People work beside a motor whose cooling fan runs at 2,700 rpm and may start without warning. Its air inlet needs a cover that keeps fingers out and lets the air in.

The inlet is the end of a round duct, 141 mm outside and 135 mm inside. Zero is its end face. Four M5 threads lie outside the bore, 76.5 mm from the centre, at 36° and every 90° from there. The impeller is 130 mm across; its 58 mm hub comes to within 13 mm of the end face and the blades to 21 mm.

Expect knocks from tools and boots, dust, and air up to 40 °C. Behind the motor there is at least 100 mm of free room. Quantity: 3,000 a year.

The slot width decides safety. ISO 13857 asks for at least 10 mm of distance behind a slot up to 6 mm wide, and the nearest turning part is 13 mm away. So the slots are 6 mm wide.

Five rings of them, at a pitch of 9 mm, leave bars of 3 mm. Four spokes, 8 mm wide, tie the rings together. The slots open about 7,000 mm² of the 11,670 mm² between hub and duct, or 60%. The middle stays solid, since the fan's hub blocks the air there anyway.

It is a flat disc of S235 steel, 3 mm thick, which stands up to a kick better than thin wire. A laser cuts outline, slots and holes in one go without a die, and powder coating keeps off rust. Four rounded ears reach out to the threads, with 5.5 mm holes.

The model, in CadQuery:

```python
"""Guard."""

import math
import cadquery as cq

DUCT_D = 141
DUCT_BORE = 135
EAR_R, EAR_D, EAR_ANGLE, EAR_BLEND = 76.5, 11, 36, 6
GUARD_T, GUARD_SLOT, GUARD_PITCH, GUARD_RINGS, GUARD_FIRST_R, GUARD_SPOKE = 3, 6, 9, 5, 28, 8
CLEAR = {3: 3.4, 4: 4.5, 5: 5.5, 6: 6.6}  # ISO 273 medium


def polar(r, angle):
    return r * math.cos(math.radians(angle)), r * math.sin(math.radians(angle))


EAR_POINTS = [polar(EAR_R, EAR_ANGLE + 90 * k) for k in range(4)]


def eared_disc(hole, thickness):
    tip, root = EAR_R + EAR_D / 2, DUCT_BORE / 2 - 2
    ear = (
        cq.Workplane("XY")
        .polyline([(root, -EAR_D / 2 - 3), (tip, 0.5 - EAR_D / 2), (tip, EAR_D / 2 - 0.5), (root, EAR_D / 2 + 3)])
        .close()
        .extrude(thickness)
        .edges("|Z")
        .edges(">X")
        .fillet(5)
    )
    disc = cq.Workplane("XY").circle(DUCT_D / 2).extrude(thickness)
    for k in range(4):
        disc = disc.union(ear.rotate((0, 0, 0), (0, 0, 1), EAR_ANGLE + 90 * k))
    return (
        disc.edges("|Z")
        .filter(lambda e: abs(math.hypot(e.Center().x, e.Center().y) - DUCT_D / 2) < 0.01 and abs(e.Center().y) > 1)
        .fillet(EAR_BLEND)
        .faces(">Z")
        .workplane(origin=(0, 0, 0))
        .pushPoints(EAR_POINTS)
        .hole(hole)
    )


slots = cq.Workplane("XY")
for k in range(GUARD_RINGS):
    r = GUARD_FIRST_R + k * GUARD_PITCH
    inner, outer = r - GUARD_SLOT / 2, r + GUARD_SLOT / 2
    land = math.degrees((GUARD_SPOKE + GUARD_SLOT) / 2 / r)
    for spoke in range(4):
        start = EAR_ANGLE + 90 * spoke + land
        middle = EAR_ANGLE + 90 * spoke + 45
        end = EAR_ANGLE + 90 * (spoke + 1) - land
        slots = (
            slots.moveTo(*polar(outer, start))
            .threePointArc(polar(outer, middle), polar(outer, end))
            .tangentArcPoint(polar(inner, end), relative=False)
            .threePointArc(polar(inner, middle), polar(inner, start))
            .tangentArcPoint(polar(outer, start), relative=False)
            .close()
        )

result = eared_disc(CLEAR[5], GUARD_T).cut(slots.extrude(GUARD_T))
```
